A servo motor's front bearing must not move when someone pushes on the shaft. This part clamps its outer ring into the front shield.

Datum: the bearing's rear face and the shaft axis; z rearward, angles from the x axis.

- Bearing: 35 mm outside. Its inner ring turns and is 21.4 mm across.
- Shield: the face round the bearing lies at z = -0.2, inside a 51 mm bore. It has a blind hole, 3.1 mm across and 2 deep, at radius 20.7 and 270°.
- Screws: three M2.5, from the front through 2.9 mm holes in the shield, at radius 20.7 and 90°, 210° and 330°. Their tips reach z = 2.7. There is no room behind the part for a nut.
- Behind: potting resin from z = 3.2.

The thrust is 68 N rearward, at about 100 °C in a dry, closed space. 20,000 a year.

Since there is no room for nuts, the part carries the threads itself. That points to steel: I stamp a flat ring from S355, tap it and zinc-plate it.

It is 2.66 mm thick. That gives an M2.5 screw nearly six turns of thread, and it stays clear of the resin at 3.2 mm. The thrust is only 23 N a screw.

The outside is 50.8 mm, so the shield's 51 mm bore centres it. The inside is 30 mm, which covers the outermost 2.5 mm of the bearing and stays well away from the turning inner ring. The bearing stands 0.2 mm proud, so the plate always bears on it and not on the shield.

The screws come in blind, so the threads must face them. The press pushes a 3 mm peg half out of the sheet, 1.5 mm high. It drops 1.3 mm into the shield's blind hole and sets the angle without an extra piece.

The model, in CadQuery:

```python
"""Bearing plate."""

import math
import cadquery as cq

PLATE_OD, PLATE_ID, PLATE_T = 50.8, 30, 2.66  # the shield's bore centres it
PLATE_PEG_ANGLE = 270
PLATE_PEG_D = 3
PLATE_PEG_H = 1.5
PLATE_SCREW_R = 20.7
PLATE_SCREW = (2.5, 16, 4.5, 2.5, 2)


def polar(r, angle):
    return r * math.cos(math.radians(angle)), r * math.sin(math.radians(angle))


def circle_of(r, count, start=0):
    return [polar(r, start + 360 * k / count) for k in range(count)]


PLATE_PLACES = circle_of(PLATE_SCREW_R, 3, 90)
PLATE_PEG_PLACE = polar(PLATE_SCREW_R, PLATE_PEG_ANGLE)


def discs(places, d, z, h):
    return cq.Workplane("XY", origin=(0, 0, z)).pushPoints(places).circle(d / 2).extrude(h)


plate = (
    cq.Workplane("XY")
    .circle(PLATE_OD / 2)
    .circle(PLATE_ID / 2)
    .extrude(PLATE_T)
    .cut(discs(PLATE_PLACES, PLATE_SCREW[0], 0, PLATE_T))
    .union(discs([PLATE_PEG_PLACE], PLATE_PEG_D, 0, -PLATE_PEG_H))
    .cut(discs([PLATE_PEG_PLACE], PLATE_PEG_D, PLATE_T, -PLATE_PEG_H))
)

result = plate
```
